- Job: carry the free-running end of the tilt axis in a small servo camera mount.
- Datum: middle of the edge that stands on the turntable.
- The pivot is a post with a 5.8 mm barrel. Its end bears on the plate's inner face, 15.7 mm up and 5.7 mm behind the middle, and an M4 screw with a rubber ring clamps it from outside. It must line up with a servo spline on the far side of the mount.
- The turntable, 3 mm thick, has two slots of 4.3 x 3.3 mm, centred 8 mm to each side, and an M3 x 8 screw between them with a standard nut.
- The post takes up to 8 N radially, about 7 mm from the plate.
- A 2.2 mm camera cable must be anchored at the rear edge with a 1.8 x 0.8 mm tie.
- Quantity: 3,000 a year. Technicians must be able to replace it.

The pivot has to find its line with a spline that it never touches, so the M4 hole is cut at 4.3 mm and the post is shifted into line before it is clamped. The barrel still has a ring of sheet to bear on round that hole.

I put a second 4.3 mm hole 5.7 mm on the other side of the middle, and a 2.3 mm hole near each end. The plate then fits either way round, and a technician can't mount it wrongly. The rear small hole, 3.4 mm from the edge, takes the cable tie.

It is laser-cut 3 mm acrylic, 35 x 23 mm, on a foot 20 mm long and 4.2 mm high. Two tabs locate the foot, and a nut in a T-slot lets the plate be unscrewed.

The part in build123d (millimetres):

```python
"""Idler side plate. Its holes are mirrored, so that it fits either way round."""

import math
from build123d import *

SHEET = 3
CUT_PLAY = 0.3              # of a screw in what is cut for it
LEAD_IN = 0.3
INSIDE_R = 0.4
M2_CUT = 2 + CUT_PLAY
M3_CUT = 3 + CUT_PLAY
M4_CUT = 4 + CUT_PLAY       # its play sets the binding post in line with the spline
T_SLOT_DEPTH = 6
NUT_SEAT = 2.4              # from the plate's edge to its nut
NUT_POCKET = (5.7, 2.7)     # takes an M3 nut, ISO 4032
NUT_RELIEF_R = 0.5          # at the roots of the shoulders that the nut pulls on
SERVO_OFFSET = 5.7          # from the plate's middle to each M4 hole
EAR_PITCH = 28.2
SIDE_L = 35
SIDE_H = 23
FOOT_L = 20
FOOT_H = 4.2
FOOT_TAB = 4
IDLER_SIDE_R = 1.5
TILT_Z = FOOT_H + SIDE_H / 2


def t_slot():
    """Channel and nut pocket for an M3 screw that enters the edge at the origin, along +y."""
    with BuildSketch() as slot:
        Rectangle(M3_CUT, T_SLOT_DEPTH, align=(Align.CENTER, Align.MIN))
        with Locations((0, NUT_SEAT)):
            Rectangle(*NUT_POCKET, align=(Align.CENTER, Align.MIN))
        with Locations((0, NUT_SEAT + NUT_RELIEF_R)):
            SlotCenterToCenter(NUT_POCKET[0], 2 * NUT_RELIEF_R)
    return slot.sketch


def tabs(edge, width, length):
    """Two tabs, flush with the ends of an edge on the x axis, that point to -y."""
    with BuildSketch() as pair:
        with GridLocations(edge - width, 0, 2, 1):
            Rectangle(width, length, align=(Align.CENTER, Align.MAX))
        chamfer(pair.vertices().group_by(Axis.Y)[0], LEAD_IN)
    return pair.sketch


def side_outline(corner):
    """A side plate, standing on the x axis."""
    with BuildSketch() as side:
        with Locations((0, TILT_Z)):
            RectangleRounded(SIDE_L, SIDE_H, corner)
        Rectangle(FOOT_L, FOOT_H, align=(Align.CENTER, Align.MIN))
        fillet([v for v in side.vertices() if math.isclose(abs(v.X), FOOT_L / 2) and v.Y > FOOT_H / 2], INSIDE_R)
        add(tabs(FOOT_L, FOOT_TAB, SHEET))
        add(t_slot(), mode=Mode.SUBTRACT)
    return side.sketch


with BuildPart() as plate:
    with BuildSketch():
        add(side_outline(IDLER_SIDE_R))
        with Locations((0, TILT_Z)):
            with GridLocations(2 * SERVO_OFFSET, 0, 2, 1):
                Circle(M4_CUT / 2, mode=Mode.SUBTRACT)
            with GridLocations(EAR_PITCH, 0, 2, 1):
                Circle(M2_CUT / 2, mode=Mode.SUBTRACT)
    extrude(amount=SHEET)

result = plate.part
```
